- This piece holds the foot of a leaning column on the cross tube of a leg trainer, and lets it be taken out for service.
- Datum: the column's axis, measured from its point nearest the cross tube's axis. The two axes cross at right angles, 28 mm apart, with the cross tube on the column's front side. The cross tube is 110 mm in diameter and is welded to this piece.
- The column is a flat oval of 75 x 30 mm and starts at 53.5. A 0.4 mm plastic liner goes between, with 0.1 mm of play a side. The liner has two ears, 6 mm wide, at 125, each 4.4 mm off the centre of the front face.
- A sliding carriage comes to rest on the upper end, at 145.
- A threaded boss with an 11.8 mm spigot is welded on at 114, on the rounded left edge, 45 degrees toward the back.
- Bending at the weld: 290 N m. Indoor use, 600 a year.

Column, liner and play add up to an inside of 76 x 31 mm. With a 2 mm wall that is an 80 x 35 flat oval tube, and its shape stops the column from turning. At the weld its section modulus is 4.4 cm³, so 290 N m gives 66 MPa; S355 has ample reserve there.

I saw it square at 145, where the carriage lands, and mill the lower end to a radius of 55 mm, offset by 28. That saddle follows the cross tube all round. The wall then runs from about 31 at the back and from 54 at the front, and holds the column over 91 mm.

A 12 mm hole takes the boss's spigot and so places it for welding. Two 6.5 mm holes catch the liner's ears, which lets the liner be changed without glue. The piece is powder coated white once it is welded.

CAD program (CadQuery, mm):

```python
"""Column socket."""

import math
import cadquery as cq

REAR_D = 110
SLEEVE = (80, 35, 2)
LINER_T = 0.4
LINER_SEAM = 10
LINER_INSET = 0.5
EAR_HOLE = 6.5
EAR_ASIDE = LINER_SEAM / 2 - 1.5 * LINER_T
BOSS_HOLE = 12
COLUMN_OFFSET = 28
SOCKET_START, SOCKET_LOCK, SOCKET_END = 31, 114, 145
COLUMN_START = 53.5
SOCKET_LINER = (COLUMN_START + 2.5, SOCKET_END - LINER_INSET, 125)


def oval(size, start, end):
    """Flat oval tube."""
    width, height, wall = size
    return (
        cq.Workplane("XY", origin=(0, 0, start))
        .slot2D(width, height)
        .extrude(end - start)
        .faces(">Z")
        .workplane()
        .slot2D(width - 2 * wall, height - 2 * wall)
        .cutThruAll()
    )


def on_edge(size, z):
    """The place on a flat oval tube's rounded left edge, 45 degrees round toward its back."""
    width, height, _ = size
    aside = height / 2 * math.sin(math.radians(45))
    return cq.Plane(
        origin=((height - width) / 2 - aside, aside, z),
        xDir=(0, 0, 1),
        normal=(-1, 1, 0),
    )


column = (
    cq.Workplane("YZ", origin=(0, -COLUMN_OFFSET, 0))
    .circle(REAR_D / 2)
    .extrude(SLEEVE[0], both=True)
)
boss_hole = (
    cq.Workplane(on_edge(SLEEVE, SOCKET_LOCK))
    .circle(BOSS_HOLE / 2)
    .extrude(6, both=True)
)
ear_holes = (
    cq.Workplane("XZ", origin=(0, -SLEEVE[1] / 2, SOCKET_LINER[2]))
    .pushPoints([(-EAR_ASIDE, 0), (EAR_ASIDE, 0)])
    .circle(EAR_HOLE / 2)
    .extrude(5, both=True)
)

result = (
    oval(SLEEVE, SOCKET_START, SOCKET_END)
    .cut(column)
    .cut(boss_hole)
    .cut(ear_holes)
)
```
